A dial on a robotic mower sets the cutting height through this piece. Datum: the top of the frame's collar, on the dial's vertical axis.

The collar's bore is 14.6 mm there, 14.9 at 17 mm down. The piece hangs in it by a 3 x 20 mm cross pin lying on top. From 12 to 25 mm up, the dial's hub, bored 14.1 to 14.4 mm, slips over it with one key, 2.8 mm wide, reaching in to 4.8 mm radius.

Below, a ball of 2.2 mm radius on a finger rests on it, about 20.5 mm forward (19.5 to 21 as the finger swings). Over 300 degrees clockwise, the ball's centre must sink evenly from -35.3 to -60.7 mm. At the high end the pin lies fore and aft, the key left.

The ball presses with 20 N, 260 when the deck drops. Stay within 26 mm radius, above -72 mm. Damp; 50,000 a year.

The ramp has to take 260 N blows in the damp, and its helical top would be slow to machine. Glass-filled nylon, injection moulded, gives both strength and shape.

The ramp falls 25.4 mm over 107 mm of arc, a slope of 0.24. Under 20 N it turns back with only 20 x 0.24 x 20.5 = 0.1 N m, which a light detent can hold. It runs on 15 degrees past each end, so the ball never sits on an edge. 

A 3 mm foot, 47 mm across, joins the ramp to a hollow stem. The stem tapers by half a degree a side, like the collar's bore, and keeps about 0.3 mm of play in it.

The pin's hole is 2.97 mm: a light press, because a tight one could crack filled nylon. A single keyway with a lead-in lets the hub on in one position only, so dial and ramp can't be joined out of step.

The part in CadQuery (millimetres):

```python
"""Cam. It hangs on the frame's collar by its cross pin.

x is forward, y left, z up from the ground on the dial's axis; the collar's top, the datum, is at z = 210.
"""

from math import asin, cos, degrees, radians, sin, sqrt, tan
import cadquery as cq

WALL = 2.8  # here it only sets ROOT, the radius of the fillets
ROOT = WALL / 2
DRAFT = tan(radians(1))
CUT_HIGH, CUT_LOW = 60, 20
DIAL_TURN = 300
DIAL_HUB = (221, 244, 9.4)
CAM_KEY = 3
LINK_L = 100
LINK_Z = (104, 163)
LINK_ANGLE = degrees(asin((CUT_HIGH - CUT_LOW) / 2 / LINK_L))
FOLLOWER_AT, FOLLOWER_R = (-63.5, -1), 2.2
CAM_R, CAM_FOOT, CAM_TOP, CAM_PIN = 20.5, 141, 231, (3, 20)
COLLAR_TOP = 210


def polar(r, angle, *z):
    return (r * cos(radians(angle)), r * sin(radians(angle)), *z)


def cam_height(turn):
    """The ramp under the follower once the dial is turned so many degrees."""
    high, low = (LINK_Z[1] - FOLLOWER_AT[0] * sin(radians(a)) + FOLLOWER_AT[1] * cos(radians(a)) for a in (LINK_ANGLE, -LINK_ANGLE))
    slope = (high - low) / (radians(DIAL_TURN) * CAM_R)
    return high - (high - low) * turn / DIAL_TURN - FOLLOWER_R * sqrt(1 + slope ** 2)


CAM_PIN_Z = COLLAR_TOP + CAM_PIN[0] / 2
CAM_PIN_SEAT = CAM_PIN[0] - 0.03  # no tighter, or the filled nylon cracks


def section(turn, lean=0):
    top, base = cam_height(turn), CAM_FOOT + 1.5
    half = 2.1 - (top - base) * DRAFT
    return cq.Wire.makePolygon(
        [
            cq.Vector(polar(CAM_R + a, turn, z)) + cq.Vector(polar(lean * (z - base), turn + 90, 0))
            for a, z in ((-2.1, base), (2.1, base), (half, top), (-half, top))
        ],
        close=True,
    )


ramp = cq.Solid.makeLoft([section(-15 + 15 * k, DRAFT * (k == 0)) for k in range(23)])

cam = (
    cq.Workplane("XZ")
    .polyline([
        (5.1, CAM_FOOT),
        (CAM_R + 3, CAM_FOOT),
        (CAM_R + 2.9, CAM_FOOT + 3),
        (7.75, CAM_FOOT + 3),
        (6.95, CAM_TOP - 1.2),
        (6, CAM_TOP),
        (4.45, CAM_TOP),
        (4.35, DIAL_HUB[0]),
    ])
    .close()
    .revolve(360, (0, 0, 0), (0, 1, 0))
    .union(cq.Workplane(obj=ramp))
)

# the roots of the tube and of the ramp's inner wall, on top of the flange
cam = (
    cam.edges()
    .filter(
        lambda e: abs(e.Center().z - (CAM_FOOT + 3)) < 0.01
        and e.Length() > 10
        and e.BoundingBox().xlen < 2 * CAM_R
    )
    .fillet(ROOT)
)

# on one side only, with a lead-in
keyway = (
    cq.Workplane("XY", origin=(0, 6, DIAL_HUB[0]))
    .rect(CAM_KEY - 2 * 0.05, 6 - 2 * 0.05)
    .workplane(offset=CAM_TOP - 2 - DIAL_HUB[0])
    .rect(CAM_KEY + 2 * 0.03, 6 + 2 * 0.03)
    .workplane(offset=2.2)
    .rect(CAM_KEY + 2 * 1.3, 6 + 2 * 1.3)
    .loft(ruled=True)
)
pin_hole = cq.Workplane("YZ", origin=(-10, 0, CAM_PIN_Z)).circle(CAM_PIN_SEAT / 2).extrude(20)

result = cam.cut(keyway).cut(pin_hole)
```
